The innermost tube of a telescopic boom slides inside the middle one. At its rear end it needs a pad on each of its four sides.

1. The inner tube is 80 mm square with a 6 mm wall and 12 mm outer corner radii. The middle tube is 90 mm square inside. Both are welded tube, whose size varies from batch to batch.
2. Each side has two M5 threads, 30 mm apart along the tube. The countersunk heads are 11.2 mm across.
3. With the boom out, one pad presses with up to 11 kN while it slides at 50 mm/s over 600 mm.
4. Play should be under 0.5 mm a side when new.
5. Dust and damp; greasing inside the boom is not practical.
6. 240 a year.

It has to slide dry under 11 kN, so I choose acetal. The gap between the tubes is 5 mm, and a pad of 4.7 mm leaves 0.3 mm of play a side. Welded tube normally comes with its inner weld bead left on, which can stand 1 mm or more, and the pad there would jam on it. I therefore ask the middle tube's designer to order that tube with the bead removed along its whole length, with 0.2 mm at most left standing, which is less than the play.

The pad is 56 mm wide, which is exactly the flat of the 80 mm tube between its corner radii. It therefore bears close beside the side walls, where the tube is stiff. With 100 mm of length, and less the screw holes, the pressure is about 2.1 MPa.

The two screws lie in countersinks of 12.8 mm, larger than the heads, so that the heads sit 0.8 mm below the sliding face. That is the wear allowance before steel touches steel.

The outline is cut from 8 mm sheet and the face is then milled. The milling also lets me match the thickness to each batch of tube. EN 10219 allows 0.8 mm on each tube's outside and 0.5 mm on the middle tube's wall, so the gap can be anything from 3.7 to 6.3 mm, and the thickest pad is 6.0 mm. The heads are 3.1 mm high and need a pad of at least 3.9 mm to sit 0.8 mm deep, so tubes with a gap under 4.2 mm must not be paired. The corners have a 4 mm radius.

The model, in build123d:

```python
"""Inner pad."""

from build123d import *

SIDES = (1, -1)
CLEAR = {3: 3.4, 4: 4.5, 5: 5.5, 6: 6.6, 8: 9, 10: 11, 12: 13.5, 16: 17.5}  # ISO 273, medium
COLLAR_T, COLLAR_X, PAD_LIP = 25, (921, 956, 991), 8
MOUTHS = [x + COLLAR_T - PAD_LIP for x in COLLAR_X[:2]]  # front ends of the outer and middle tubes; this pad's shape does not depend on them
TUBES = [(120, 5, -180, MOUTHS[0]), (100, 5, -160, MOUTHS[1]), (80, 6, -90, 1200)]  # square, wall, from, to
PAD_L = 100
PAD_T = 4.7  # leaves 0.3 a side in the middle tube, whose inner weld bead is removed to 0.2 at most
PAD_PITCH = 30
PAD_SINK = 12.8


def outline(*points, on=Plane.XY):
    """A closed sketch through corners (x, y) or (x, y, radius)."""
    with BuildSketch(on) as sketch:
        flat = [p[:2] for p in points]
        turn = sum(a[0] * b[1] - a[1] * b[0] for a, b in zip(flat, flat[1:] + flat[:1]))
        Polygon(*(flat if turn > 0 else flat[::-1]), align=None)
        for x, y, radius in (p for p in points if len(p) == 3):
            fillet(sketch.vertices().sort_by_distance((x, y, 0))[0], radius)
    return sketch.sketch


def panel(x0, x1, y0, y1, radius=0, on=Plane.XY):
    """A rectangle between those limits, with round corners."""
    return outline(*[(x, y, radius) if radius else (x, y) for x, y in ((x0, y0), (x1, y0), (x1, y1), (x0, y1))], on=on)


def centred(width, height, radius=0, on=Plane.XY):
    return panel(-width / 2, width / 2, -height / 2, height / 2, radius, on)


stage = 1

size, wall = TUBES[stage + 1][:2]
with BuildPart() as part:
    extrude(centred(PAD_L, size - 4 * wall, 4), PAD_T)
    with Locations(*[(s * PAD_PITCH / 2, 0, PAD_T) for s in SIDES]):
        CounterSinkHole(CLEAR[5] / 2, PAD_SINK / 2, counter_sink_angle=90)

result = part.part
```
